A robot's column turns 370° on its base. Near each end of that range, a dog on the turning ring has to push a sliding block into a buffer. Radii are from the turning axis, heights from the ring's lower face.

- Ring: eighteen M12 screws on a 444 mm circle, 20° apart; longer ones may also hold the dog. Midway between screws lie notches 36 mm wide and 37 mm deep, open from radius 220 to the rim at 240.
- Inside the screws, a step of 420 mm diameter hangs 29 mm below the face.
- Block: its nose is 30 mm wide, reaches in to radius 290, and spans from 33 mm below the face to 56 above. Its body begins at radius 318.
- A fixed tower ends 34 mm below the face.
- Load: 14 kN m about the axis, from either side.
- 1,000 a year.

The head reaches radius 315, so it overlaps the nose by 25 mm and clears the block's body by 3. Contact at about 302 mm makes 14 kN m into 46 kN. I don't want that as shear on screws, so a tongue 35.9 mm wide and 24 deep sits in a notch with 0.05 mm a side. Four screws spread over 60° of the ring hold the turning couple.

The neck is about 38 mm wide and 20 thick: 46 kN × 32 mm gives some 300 MPa, which calls for 42CrMo4. The head is 40 mm tall, twice the plate, and the tongue stands up from the plate's seat. Investment casting gives that shape with its roundings. Only the seat, tongue and holes are machined, in one set-up. The inner edge, at 211.5 mm, clears the ring's step by 1.5.

The part in FreeCAD (millimetres):

```python
"""Stop dog, drawn upside down: x runs out from the turning axis, z down from the lower face of the ring, which is the case of reducer A1."""

import math
import FreeCAD as App
import Part
from FreeCAD import Vector


def polar(radius, angle):
    return radius * math.cos(math.radians(angle)), radius * math.sin(math.radians(angle))


def ring(circle, count, start=0):
    return [polar(circle / 2, start + 360 * k / count) for k in range(count)]


def oblong(x0, x1, y0, y1, radius=0):
    return [(x0, y0, radius), (x1, y0, radius), (x1, y1, radius), (x0, y1, radius)]


def mirrored(corners):
    """An outline from its upper half."""
    return corners + [(x, -y, *r) for x, y, *r in corners[::-1] if y]


def outline(corners):
    """A closed wire through corners (x, y) or (x, y, radius)."""
    points, path = [Vector(c[0], c[1], 0) for c in corners], []
    for k, (corner, point) in enumerate(zip(corners, points)):
        radius = corner[2] if len(corner) > 2 else 0
        if not radius:
            path.append([point])
            continue
        back = (points[k - 1] - point).normalize()
        on = (points[(k + 1) % len(points)] - point).normalize()
        half = back.getAngle(on) / 2
        leg = radius / math.tan(half)
        middle = point + (back + on).normalize() * (radius * (1 / math.sin(half) - 1))
        path.append([point + back * leg, middle, point + on * leg])
    sides = []
    for here, following in zip(path, path[1:] + path[:1]):
        if len(here) == 3:
            sides.append(Part.Arc(*here).toShape())
        if (following[0] - here[-1]).Length > 1e-6:
            sides.append(Part.LineSegment(here[-1], following[0]).toShape())
    return Part.Wire(sides)


def prism(corners, start, end):
    """Extrudes an outline between two heights over the XY plane."""
    face = Part.Face(outline(corners))
    face.translate(Vector(0, 0, start))
    return face.extrude(Vector(0, 0, end - start))


DOG_T, DOG_BACK, CASE_NOTCH = 20, 211.5, (220, 36)  # the last: floor and width of the notches in the reducer's case
DOG = mirrored([(315, 16, 10), (262, 19, 25), (*polar(247, 15), 100), (*polar(237, 35), 8), (*polar(212, 35), 3), (DOG_BACK / math.cos(math.radians(32)), 0, DOG_BACK)])
DOG_HOLES = [ring(444, 18, 10)[k] for k in (-2, -1, 0, 1)]
DOG_TONGUE, TONGUE_H = oblong(CASE_NOTCH[0] + 1, 258, 0.05 - CASE_NOTCH[1] / 2, CASE_NOTCH[1] / 2 - 0.05, 2), 24  # lies in a notch, and takes the blow off the screws
DOG_HEAD, DOG_HEAD_HALF = [(270, 0), (290, -14, 20), (314, -14, 13), (314, DOG_T + 6, 13), (290, DOG_T + 6, 20), (270, DOG_T)], 12  # from the side

plate = prism(DOG, 0, DOG_T)
tongue = prism(DOG_TONGUE, -TONGUE_H, 0)
head = prism(DOG_HEAD, -DOG_HEAD_HALF, DOG_HEAD_HALF)
head.rotate(Vector(0, 0, 0), Vector(1, 0, 0), 90)
dog = plate.fuse(tongue).fuse(head).removeSplitter()

for x, y in DOG_HOLES:
    dog = dog.cut(Part.makeCylinder(13.5 / 2, DOG_T, Vector(x, y, 0)))

result = dog
Part.show(result)
```
